A motor driver chip on a circuit board gives off up to 2.5 W, and there is no fan. This part leads that heat from the board's underside into an aluminium floor plate.

- The board's underside lies 10 mm above the floor.
- A thermal pad, 15 x 15 x 1.5 mm and 3 W/mK, goes between part and board, centred under the chip. It works best squeezed by a fifth.
- The floor has one M3 thread, 7 mm deep, 13 mm from the chip's centre.
- Nothing metal may touch the board.
- The pad and this part together may warm by at most 10 K.
- Quantity: 300 a year.

The height follows from the pad: squeezed by a fifth it is 1.2 mm, so the block is 10 - 1.2 = 8.8 mm high.

I mill it from 6061, both faces flat, and leave it bare, so that no coat of its own lies in the heat's way. The pad has 0.0012 / (3 × 0.015²) = 1.8 K/W, or 4.4 K at 2.5 W. The block itself adds at most 0.6 K, so the 10 K is kept and a copper block would gain little.

In plan it is 16 by 28 mm: the pad's square with a small margin, drawn out on one side to reach the thread. The M3 screw's head sinks into a counterbore 4 mm deep. A 3 mm head then lies 1 mm under the top face and 2.2 mm clear of the board.

The part in FreeCAD (millimetres):

```python
"""Heat block. Leads the motor driver chip's heat, 2.5 W at most, from under its board into the floor plate."""

import FreeCAD as App
import Part
from FreeCAD import Vector

CLEAR = {2: 2.4, 3: 3.4, 4: 4.5, 5: 5.5, 6: 6.6}
COUNTERBORE = {3: (6, 4), 4: (8, 4.5), 6: (11, 6.5)}  # across, deep


HEAT_OUTLINE = (-8, -9, 8, 19, 2)  # x0, y0, x1, y1, corner radius
HEAT_H = 8.8
HEAT_SCREW_Y = 13


def slab(outline, z0, z1):
    x0, y0, x1, y1, r = outline
    box = Part.makeBox(x1 - x0, y1 - y0, z1 - z0, Vector(x0, y0, z0))
    upright = [e for e in box.Edges if e.BoundBox.ZLength > (z1 - z0) / 2]
    return box.makeFillet(r, upright)


def drill(shape, places, d, depth):
    for p in places:
        shape = shape.cut(Part.makeCylinder(d / 2, depth, p - Vector(0, 0, depth)))
    return shape


def counterbore(shape, places, size, depth):
    shape = drill(shape, places, CLEAR[size], depth)
    return drill(shape, places, *COUNTERBORE[size])


block = slab(HEAT_OUTLINE, 0, HEAT_H)
block = counterbore(block, [Vector(0, HEAT_SCREW_Y, HEAT_H)], 3, HEAT_H)

result = block
Part.show(result)
```
